Each incoming phase of a 415 V regulator ends on an M6 stud, and this post holds that stud above an earthed aluminium deck. The stud's seat must be 32.5 above the deck, level with the far end of a fuse that is bolted there too.

Two brass inserts are fixed in the post, one flush with each end: 12 diameter, 14 long, with a groove 2 wide and 10 in diameter at half length. The lower one screws onto a stud in the deck; the upper one takes the line stud. A fitter tightens the cable to 5.5 Nm. The deck can reach 90 °C. An earthed steel panel stands 17.5 from the post's axis. Surface paths to earth must be 8 mm or more. 3,000 a year.

Heat and a clamped joint together rule out a plastic that softens, so I choose glass-filled polyester compound, BMC. It is compression moulded round both inserts, in a small two-part mould.

The post is a hexagon, 21 across flats, so a spanner can turn it down onto its stud. The parting line is at half height, and the sides taper 1° from there to each end to release. The two halves are the same, so the post can't be fitted upside down.

Two 14 mm inserts in 32.5 leave 4.5 of solid compound between live and earthed brass. The wall round them is over 4 at the middle of the flats, and 3.5 at the end faces. Along the outside, the path from seat to deck is over 30 mm, against the 8 required. The end faces are round, 19 in diameter, with the hexagon's corners sloped off. The widest corner is 12.1 from the axis and clears the steel panel.

Plain round inserts could turn in the post. The groove stops them pulling out, but 5.5 Nm puts up to 920 N on the compound at their 6 mm radius, with nothing but friction to hold it. So each pocket is moulded round a straight knurl on each side of the groove, 1 mm in pitch, 0.5 deep and 12 in diameter over its crests. Its 38 ridges, 12 long in all, bear on 228 mm² of compound at about 4 MPa, and BMC stands over 100 in compression. I ask the inserts' designer to knurl both of them to this size.

CAD program (FreeCAD, mm):

```python
"""Insulator. The origin is at half height on the post's axis, so the deck is at z = -16.25."""

import math

import FreeCAD as App
import Part
from FreeCAD import Vector

POST_AF, POST_H, POST_END, POST_CONE, DRAFT = 21, 32.5, 19, 2, 1
INSERT_D, INSERT_L, GROOVE_D, GROOVE_W = 12, 14, 10, 2
KNURL_ROOT, KNURL_RIDGES = 11, 38  # straight knurl, 1 mm in pitch, with its crests at INSERT_D


def insert_body():
    """The insert's outside: its knurl keys it against turning, and its groove against pulling out."""
    radii = [INSERT_D / 2, KNURL_ROOT / 2] * KNURL_RIDGES
    angles = [math.pi * i / KNURL_RIDGES for i in range(2 * KNURL_RIDGES)]
    points = [Vector(r * math.cos(a), r * math.sin(a), 0) for r, a in zip(radii, angles)]
    body = Part.Face(Part.makePolygon(points + points[:1])).extrude(Vector(0, 0, INSERT_L))
    base = Vector(0, 0, (INSERT_L - GROOVE_W) / 2)
    groove = Part.makeCylinder(INSERT_D - GROOVE_D / 2, GROOVE_W, base)
    groove = groove.cut(Part.makeCylinder(GROOVE_D / 2, GROOVE_W, base))
    return body.cut(groove)


def hexagon(across_flats, z):
    r = across_flats / 2 / math.cos(math.radians(30))
    angles = [math.radians(30 + 60 * i) for i in range(6)]
    points = [Vector(r * math.cos(a), r * math.sin(a), z) for a in angles]
    return Part.makePolygon(points + points[:1])


def half_post():
    """The insulator's outside above its parting line."""
    top_af = POST_AF - POST_H * math.tan(math.radians(DRAFT))
    post = Part.makeLoft([hexagon(POST_AF, 0), hexagon(top_af, POST_H / 2)], True, True)

    base = Vector(0, 0, POST_H / 2 - POST_CONE)
    outer = POST_END / 2 + 2 * POST_CONE
    ring = Part.makeCylinder(outer, POST_CONE, base)
    ring = ring.cut(Part.makeCone(outer, POST_END / 2, POST_CONE, base))
    return post.cut(ring)


half = half_post().cut(insert_body().translated(Vector(0, 0, POST_H / 2 - INSERT_L)))
post = half.fuse(half.mirror(Vector(0, 0, 0), Vector(0, 0, 1))).removeSplitter()

result = post
Part.show(result)
```
